- A decorative cloth edge that hangs below the front of a child's deck chair seat. It carries no load except wind and small hands.
- Its top is caught in the seam of the seat cloth, which is 310 mm wide there and slopes 14° down toward the rear. The seam takes 10 mm.
- It hangs plumb between side rails 321 mm apart, just behind a 24 mm cross-bar.
- The floor is about 225 mm below the seam.
- A bought 15 mm bias tape will be folded round the free edge and sewn on in one run.
- It is washed together with the seat cloth and sees sun and salt; 3,000 a year, in the seat's own patterns.

Polyester canvas, 1 mm thick, matches the seat cloth and washes with it. The piece is cut flat with a die, which keeps the curves alike from chair to chair, then bound and sewn.

It is 300 mm wide, so it stays 5 mm inside the seat cloth on each side and about 10 mm clear of the rails. A 10 mm strip along the top goes into the seam. From there the cloth turns through about 104°, because the seat slopes 14° and the skirt hangs plumb.

The lower edge has three scallops at 100 mm pitch. Their tips hang about 97 mm below the turn, well clear of the floor, and the hollows between them about 81 mm. The tape decides the curves: tips and outer corners have a 48 mm radius and the hollows 25 mm, so one length of bias tape can follow the edge without a sharp corner to mitre.

CAD program (CadQuery, mm):

```python
"""Valance, drawn upside down: the seam strip starts at the origin and runs along +Y, toward the chair's front.
The skirt rises from it toward +Z, leaning 14° back over the strip; on the chair it hangs plumb."""

from math import acos, asin, atan2, cos, degrees, hypot, radians, sin
import cadquery as cq

RAIL_W = 34
END_R = 14
BACK_FOOT, PROP_PIVOT = -280, 346
SEAT_FRONT, SEAT_REAR = -205, 455
PROP_REACH = 318
NOTCH_R = 13
LAST_NOTCH = 354
BAR_D = 24
BAR_INSET = 36
SLOT = 10
BAR_PITCH = BAR_D + SLOT
FRONT_BAR = SEAT_FRONT + BAR_INSET
KNEE_BAR = FRONT_BAR + BAR_PITCH
CLOTH = 1
SEAM, SEAM_GAP = 10, 0.1  # allowance of a plain seam
SAG_AT, SAG_R = (80, 250), 233  # the centre of the seat cloth's hollow, behind and above the main pivot, and its radius
VALANCE_W = 300
VALANCE_R = 2
SCALLOPS, SCALLOP_TIP, SCALLOP_ROOT, SCALLOP_R, CUSP_R = 3, 102, 78, 48, 25


def corner(a, b, opposite):
    return degrees(acos((a * a + b * b - opposite * opposite) / (2 * a * b)))


def setting(notch):
    """The angle from seat frame to back frame, with the prop bar thrust home in this notch."""
    base, strut = hypot(notch, RAIL_W / 2), PROP_REACH - (NOTCH_R - BAR_D / 2)
    return corner(PROP_PIVOT, base, strut) + degrees(atan2(RAIL_W / 2, notch))


def spot(angle, along, out=0):
    """A place on a frame that leans at this angle, seen from the main pivot."""
    a = radians(angle)
    return cq.Vector(0, along * cos(a) - out * sin(a), along * sin(a) + out * cos(a))


SPREAD = setting(LAST_NOTCH)
FRONT_HEEL = cq.Vector(0, BACK_FOOT + END_R, END_R - RAIL_W / 2)
STANCE = spot(-SPREAD, SEAT_REAR - END_R, END_R - RAIL_W / 2) - FRONT_HEEL
BACK_ANGLE = -degrees(atan2(STANCE.z, STANCE.y))
LAYER, ON_BAR = CLOTH + SEAM_GAP, (BAR_D + CLOTH) / 2
KNEE = spot(BACK_ANGLE - SPREAD, KNEE_BAR)
SAG = cq.Vector(0, *SAG_AT)
REACH = KNEE - SAG
SLING_HEADING = degrees(atan2(REACH.z, REACH.y) - asin((ON_BAR + SAG_R + LAYER) / REACH.Length))
VALANCE_TURN = (270 - SLING_HEADING) % 360


def bend(radius, turn):
    """A point of the header's bend, in the YZ plane."""
    a = radians(turn)
    return SEAM + radius * sin(a), VALANCE_R - radius * cos(a)


def band(width):
    """Canvas that starts at the origin along Y and follows the bend."""
    outer, inner = VALANCE_R + CLOTH / 2, VALANCE_R - CLOTH / 2
    return (
        cq.Workplane("YZ")
        .moveTo(0, -CLOTH / 2)
        .lineTo(SEAM, -CLOTH / 2)
        .threePointArc(bend(outer, VALANCE_TURN / 2), bend(outer, VALANCE_TURN))
        .lineTo(*bend(inner, VALANCE_TURN))
        .threePointArc(bend(inner, VALANCE_TURN / 2), (SEAM, CLOTH / 2))
        .lineTo(0, CLOTH / 2)
        .close()
        .extrude(width / 2, both=True)
    )


def scallops():
    """The valance laid flat: even scallops toward +Y."""
    zigzag = [(VALANCE_W / 2 * (1 - k / SCALLOPS), SCALLOP_TIP if k % 2 else SCALLOP_ROOT) for k in range(2 * SCALLOPS + 1)]

    def at_level(edge, level):
        return abs(edge.Center().y - level) < 0.1

    return (
        cq.Workplane("XY")
        .polyline([(-VALANCE_W / 2, 0), (VALANCE_W / 2, 0), *zigzag])
        .close()
        .extrude(CLOTH / 2, both=True)
        .edges("|Z")
        .filter(lambda e: at_level(e, SCALLOP_ROOT) and abs(e.Center().x) < VALANCE_W / 2 - 1)
        .fillet(CUSP_R)
        .edges("|Z")
        .filter(lambda e: at_level(e, SCALLOP_ROOT) or at_level(e, SCALLOP_TIP))
        .fillet(SCALLOP_R)
    )


header = band(VALANCE_W)
skirt = (
    scallops()
    .translate((0, SEAM, 0))
    .rotate((0, SEAM, VALANCE_R), (1, SEAM, VALANCE_R), VALANCE_TURN)
)
valance = skirt.union(header)

result = valance
```
